Distances are from the butt end of a torque wrench's handle.
- The hard inside of the grip. It passes the hand's pull to a steel tube: 190 N sideways at 49, either way.
- Tube: 16.0 outside, starting at 2.2 and running on through the grip. A cap, its head 15.5 across and 2 thick, is screwed into its end and should not stick out.
- A rubber skin, 1.2 thick, is moulded over the core. The finished grip is an oval about 35 x 28 at its fullest and ends at 88.5. Hard areas should show through the rubber.
- Beyond that a two-part housing closes round the core, in an oval opening of 29.4 x 23 that ends at 97. Pegs of 3.3 enter from front and back, 4.5 each side of the middle, at 90.7.
- The user must feel where 49 is.
- Oily hands. 20,000 a year.

ABS, injection moulded, is stiff enough to carry the hand and takes the rubber moulded over it. A solid grip would sink badly, so the core is hollow. The hollow widens toward the housing so that the mould's core pulls out that way.

Six ribs reach in to the tube. Their crests lie on 15.9 mm, 0.1 mm under the tube, and run straight, so they grip along most of the length. They flare over the last 3 mm to start the tube. The butt closes on the tube as a full ring and surrounds the cap's head, so that it doesn't stick out.

Islands on front, back and sides stand 0.3 mm above the rubber, which gives the skin's mould a raised edge to shut on. The side strips widen outward and hold the skin's edge down. Shallow notches of 7 mm radius mark the pulling point at 49 mm.

A 29.2 x 22.8 mm neck with two 3.6 mm holes locks into the housing.

The model, in FreeCAD:

```python
"""Grip core."""

import FreeCAD as App
import Part
from FreeCAD import Vector
from math import cos, radians, sin, tan

TUBE_D = 16
GRIP_ROWS = [(0.1, 9, 9), (0.9, 11.3, 10.3), (2.3, 13.3, 11.6), (4.5, 14.9, 12.6), (7.5, 15.5, 13), (11, 15, 12.6), (14.5, 15.7, 12.9), (19, 16.4, 13.3),
             (26, 16.8, 13.6), (36, 17.2, 13.9), (49, 17.3, 14), (62, 17.2, 13.8), (72, 16.8, 13.5), (81, 16.3, 13.1), (88.5, 15.9, 12.7)]
GRIP_END, GRIP_FULL, SKIN, PROUD = GRIP_ROWS[-1][0], 2.6, 1.2, 0.3
HOLLOW_ROWS = [(5.5, 11.6, 8.9), (12, 12.2, 9.3), (22, 12.7, 9.5), (96, 13.6, 10.35)]
NECK, NECK_END, PEG_D, PEGS, BUTT_D = (14.6, 11.4), 95.5, 3.6, [(-4.5, 90.7), (4.5, 90.7)], 19
GRIP_RIBS, GRIP_RIB_T, GRIP_RIB_END, GRIP_TIGHT = 6, 1.1, 88, 0.1  # they are pressed on the tube and carry the hand's load to it
INLAY = [(12.8, 82.6, 1.2), (-5.4, 79.2, 5), (-6.6, 49, 150), (-5.6, 16, 6), (12.8, 13.4, 1), (12.8, 19.3, 1), (3.4, 20.7, 2), (2.5, 49, 150), (3.8, 75.5, 2), (12.8, 77.4, 1.2)]  # x, y, corner radius
STRIP_X, STRIP_Y, STRIP_L, STRIP_W, STRIP_FLARE = 12, 48, 62, 9, 20  # at their root; the flare holds the edge of the skin down
NOTCH_Y, NOTCH_X, NOTCH_R = 49, 17.15, 7  # marks where the hand pulls


def oval(y, w, h, full=GRIP_FULL, seam=-90):
    """A section across y. full: 2 is an ellipse, 6 nearly square."""
    points = []
    for k in range(24):
        x, z = cos(radians(15 * k + seam)), sin(radians(15 * k + seam))
        r = (abs(x) ** full + abs(z) ** full) ** (-1 / full)
        points.append(Vector(w * r * x, y, h * r * z))
    curve = Part.BSplineCurve()
    curve.interpolate(Points=points, PeriodicFlag=True, Parameters=[float(k) for k in range(25)])
    return Part.Wire([curve.toShape()])


def turned(profile):
    """A solid of revolution about y from (radius, place along the axis)."""
    outline = Part.makePolygon([Vector(r, y, 0) for r, y in profile + profile[:1]])
    return Part.Face(outline).revolve(Vector(0, 0, 0), Vector(0, 1, 0), 360)


def rod(d, y0, y1):
    return turned([(0, y0), (d / 2, y0), (d / 2, y1), (0, y1)])


def grip_body(grow, seam=-90):
    sections = [oval(y - grow * max(0, 1 - y / 7), w + grow, h + grow, seam=seam) for y, w, h in GRIP_ROWS]
    return Part.makeLoft(sections, True, False, False, 8)


# alike on the back
corners = []
for before, (x, y, r), after in zip(INLAY[-1:] + INLAY[:-1], INLAY, INLAY[1:] + INLAY[:1]):
    corner = Vector(x, y, 0)
    u = Vector(before[0] - x, before[1] - y, 0).normalize()
    v = Vector(after[0] - x, after[1] - y, 0).normalize()
    half = u.getAngle(v) / 2
    inward = (u + v).normalize()
    corners.append((corner + u * (r / tan(half)), corner + inward * (r / sin(half) - r), corner + v * (r / tan(half))))
edges = []
for corner, after in zip(corners, corners[1:] + corners[:1]):
    edges.append(Part.Arc(*corner).toShape())
    edges.append(Part.LineSegment(corner[2], after[0]).toShape())
inlay = Part.Face(Part.Wire(edges))
islands = inlay.translated(Vector(0, 0, -20)).extrude(Vector(0, 0, 40))

strip_h = 7
root_r = STRIP_W / 2
top_r = root_r + strip_h * tan(radians(STRIP_FLARE))
reach = (STRIP_L - STRIP_W) / 2
strip_end = Part.makeCone(root_r, top_r, strip_h, Vector(0, reach, 0), Vector(0, 0, 1), 180)
profile = [(-root_r, 0), (root_r, 0), (top_r, strip_h), (-top_r, strip_h), (-root_r, 0)]
strip = Part.Face(Part.makePolygon([Vector(x, -reach, z) for x, z in profile])).extrude(Vector(0, 2 * reach, 0))
strip = strip.fuse(strip_end).fuse(strip_end.mirror(Vector(0, 0, 0), Vector(0, 1, 0)))
for side in (-1, 1):
    placed = strip.rotated(Vector(0, 0, 0), Vector(0, 1, 0), side * 90)
    islands = islands.fuse(placed.translated(Vector(side * STRIP_X, STRIP_Y, 0)))

notch = Part.makeCylinder(NOTCH_R, 20, Vector(NOTCH_X + NOTCH_R, NOTCH_Y, -10))
notches = [notch, notch.rotated(Vector(0, NOTCH_Y, 0), Vector(0, 0, 1), 180)]
neck = Part.Face(oval(GRIP_END, *NECK)).extrude(Vector(0, NECK_END - GRIP_END, 0))
core = grip_body(PROUD, seam=-135).common(islands)  # the seam runs between the islands
for notch in notches:
    core = core.cut(notch)
core = core.fuse(grip_body(-SKIN)).fuse(rod(BUTT_D, 0, 4)).fuse(neck)

start, crest = HOLLOW_ROWS[0][0], (TUBE_D - GRIP_TIGHT) / 2
root = GRIP_RIB_T + 2 * (GRIP_RIB_END - start) * tan(radians(0.5))
profile = [(-root / 2, start), (root / 2, start), (GRIP_RIB_T / 2, GRIP_RIB_END), (-GRIP_RIB_T / 2, GRIP_RIB_END), (-root / 2, start)]
rib = Part.Face(Part.makePolygon([Vector(x, y, crest / 2) for x, y in profile])).extrude(Vector(0, 0, TUBE_D))

hollow = Part.makeLoft([oval(*row) for row in HOLLOW_ROWS], True, True)
for k in range(GRIP_RIBS):
    hollow = hollow.cut(rib.rotated(Vector(0, 0, 0), Vector(0, 1, 0), 360 * k / GRIP_RIBS))
bore = turned([(0, -1), (crest, -1), (crest, GRIP_RIB_END - 3), (crest + 0.8, GRIP_RIB_END), (0, GRIP_RIB_END)])
hollow = hollow.fuse(bore)

result = core.cut(hollow)
for x, y in PEGS:
    result = result.cut(Part.makeCylinder(PEG_D / 2, 40, Vector(x, y, -20)))

Part.show(result)
```
